Design the plate from which the stacker's steered drive wheel hangs. Datum: steering axis, x forward, y left.

Below is a deck with a 292 mm hole, an 80 mm hole round the pinion's axis that opens into it, and M12 threads at (±168, ±140). Batteries leave y = ±205 free, the bulkhead x = -211. Under the plate hangs a slewing ring, 253.85 mm outside, with eight M8 threads on 232 mm, the first at 66.5°. Screw heads turn inside it, out to 94 mm radius.

The steering gearmotor stands on top at (116.5, 112.5): 62 mm pilot, four M5 on 78 mm, the first at 89°. Its 60 mm pinion must lift out with it. It meshes with a gear of 138 mm tip radius, whose teeth need greasing from above. Two M10 stops stand at 145 mm radius, ±68.3° from forward; a switch takes M3 screws at (-170, ±5).

Loads: 6.2 kN upward, 1 kN m of pitch, 2.3 kN at the teeth. Sixty a year.

What matters most is the 162 mm between the two gear axes. I put both locating seats in this one plate, and machine them in one set-up: a 254 mm recess, 3 mm deep, for the slewing ring, and a 62 mm bore for the gearmotor's pilot. The bore also passes the 60 mm pinion, so motor and pinion lift out together.

The plate is S355, 19.05 mm thick and 370 × 352 mm, which covers the deck's holes and stays clear of the batteries. It is plasma-cut first; only the seats need the mill.

The 200 mm centre hole clears the turning screw heads by 6 mm. A 30 mm port at 147 mm radius opens over the gear's teeth for grease, and leaves 5 mm of metal beside the recess.

M5 and M10 threads go right through. The M3 threads are blind. The M12 holes are 13.5 mm wide, as they only clamp.

The model, in build123d:

```python
"""Drive plate. The slewing ring's recess and the gearmotor's bore set the centre distance of the gears. The gearmotor lifts out with its pinion on, and
the ring gear's teeth are seen and greased through the port beside it."""

from itertools import count
from math import asin, cos, degrees, radians, sin
from build123d import *

HEAVY_T = 19.05
PITCH = {3: 0.5, 4: 0.7, 5: 0.8, 6: 1, 8: 1.25, 10: 1.5, 12: 1.75, 16: 2, 20: 2.5}
CLEAR = {3: 3.4, 4: 4.5, 5: 5.5, 6: 6.6, 8: 9, 10: 11, 12: 13.5}
LEAD_IN = 0.5
MODULE = 3
RING_TEETH = 90
PINION_TEETH = 18
CENTRES, PINION_ANGLE = MODULE * (RING_TEETH + PINION_TEETH) / 2, 44
SLEW_D = 254
SLEW_PCD = 232
SLEW_RECESS = 3
DRIVE_PLATE_L, DRIVE_PLATE_W, DRIVE_PLATE_BORE = 370, 352, 200
DRIVE_HOLES = [(x, y) for x in (-168, 168) for y in (-140, 140)]
STEER_PILOT = 62
STEER_PCD = 78
PORT_D, PORT_RADIUS, PORT_ANGLE = 30, 147, 20
STEER_RANGE = 100
STOP_RADIUS = 145
STOP_D = 25
ARM_W = 24
STOP_ANGLE = 180 - STEER_RANGE - 2 - degrees(asin((ARM_W + STOP_D) / 2 / STOP_RADIUS))
CENTRE_SWITCH_HOLES = [(-170, y) for y in (-5, 5)]
Z = Vector(0, 0, 1)
SIDES = (-1, 1)
CUT = Mode.SUBTRACT


def polar(diameter, count, start=0):
    return [(diameter / 2 * cos(a), diameter / 2 * sin(a)) for a in (radians(start + 360 * k / count) for k in range(count))]


def bosses(diameter, starts, way, length, mode=Mode.ADD):
    with Locations(*[Plane(start, z_dir=way) for start in starts]):
        Cylinder(diameter / 2, length, align=(Align.CENTER, Align.CENTER, Align.MIN), mode=mode)


def holes(diameter, starts, way, depth):
    bosses(diameter, starts, way, depth, CUT)


def blind_threads(size, starts, way, depth, spare=3):
    """Tapped holes with their tap drill some pitches deeper."""
    holes(size, starts, way, depth)
    holes(round(size - PITCH[size], 1), starts, way, depth + spare * PITCH[size])


def lead_ins(diameter, starts, way):
    """Chamfers at the mouths of seats."""
    with Locations(*[Plane(start, z_dir=way) for start in starts]):
        Cone(diameter / 2 + LEAD_IN, diameter / 2 - LEAD_IN, 2 * LEAD_IN, align=(Align.CENTER, Align.CENTER, Align.MIN), mode=CUT)


def circles(diameter, points):
    """Round holes in the open sketch."""
    with Locations(*points):
        Circle(diameter / 2, mode=CUT)


PINION_AT = polar(2 * CENTRES, 1, PINION_ANGLE)[0]
PORT_AT = polar(2 * PORT_RADIUS, 1, PORT_ANGLE)[0]
STEER_HOLES = [(PINION_AT[0] + x, PINION_AT[1] + y) for x, y in polar(STEER_PCD, 4, PINION_ANGLE + 45)]
SLEW_HOLES = polar(SLEW_PCD, 8, PINION_ANGLE + 22.5)
STOP_HOLES = [polar(2 * STOP_RADIUS, 1, side * STOP_ANGLE)[0] for side in SIDES]

with BuildPart() as plate:
    with BuildSketch():
        RectangleRounded(DRIVE_PLATE_L, DRIVE_PLATE_W, 20)
        Circle(DRIVE_PLATE_BORE / 2, mode=CUT)
        circles(STEER_PILOT, [PINION_AT])
        circles(PORT_D, [PORT_AT])
        circles(CLEAR[12], DRIVE_HOLES)
        circles(CLEAR[8], SLEW_HOLES)
        circles(5, STEER_HOLES)
        circles(10, STOP_HOLES)
    extrude(amount=HEAVY_T)
    holes(SLEW_D, [(0, 0)], Z, SLEW_RECESS)
    lead_ins(SLEW_D, [(0, 0)], Z)
    blind_threads(3, [(x, y, HEAVY_T) for x, y in CENTRE_SWITCH_HOLES], -Z, 9)

result = plate.part
```
